The front face of a server battery carries its ratings and safety marks, and we want them as large as the face allows. Take the middle of the face's lower edge as datum, x to the right and y up.

The flat face runs from x −45 to 93 and from y 0 to 26.7. Three openings lie along its lower edge. One is 7.6 mm wide at x 0 and reaches y 2.7. Two are 6.4 mm wide, at x ±45.5, and reach y 3.1. Beyond x 87.6 the lower edge itself rises to y 2.7.

Keep at least 1 mm off every opening and edge. The pack is slid in and out of a holder, so nothing may catch. The operator must see at once which way round the piece goes. Server air, 35 °C; 50,000 a year.

Polyester film, 0.15 mm thick and self-adhesive, stands the warm air and is thin enough to lie in a shallow recess. It is die-cut from sheet.

The outline is 129.7 x 23.2 mm, from x −39 to 90.7. Starting at −39 passes the left opening without a notch. The other two get sloping bays up to y 5.1, which leave about 2 mm or more round them. The lower right corner steps up to the same height, because the face's edge rises there.

The upper left corner is cut off by 4 mm, which shows which way round the label goes. Every corner has a 1.2 mm radius, so that none lifts when the pack slides.

The part in CadQuery (millimetres):

```python
"""Label."""

import cadquery as cq

RIM_X = 87.6
SNAP_X = 45.5
FILM = 0.15
LABEL_R = 1.2
LABEL_X0, LABEL_X1, LABEL_Y0, LABEL_Y1, LABEL_CUT = -39, 90.7, 2.1, 25.3, 4
BAY_FOOT, BAY_TOP, BAY_Y = 6.8, 4, 5.1
LABEL = [(LABEL_X0, LABEL_Y0),
         *[(x + dx, y) for x in (0, SNAP_X) for dx, y in ((-BAY_FOOT, LABEL_Y0), (-BAY_TOP, BAY_Y), (BAY_TOP, BAY_Y), (BAY_FOOT, LABEL_Y0))],
         (RIM_X - 2, LABEL_Y0), (RIM_X, BAY_Y), (LABEL_X1, BAY_Y), (LABEL_X1, LABEL_Y1),
         (LABEL_X0 + LABEL_CUT, LABEL_Y1), (LABEL_X0, LABEL_Y1 - LABEL_CUT)]

result = (
    cq.Workplane("XY")
    .polyline(LABEL)
    .close()
    .extrude(FILM)
    .edges("|Z")
    .fillet(LABEL_R)
)
```
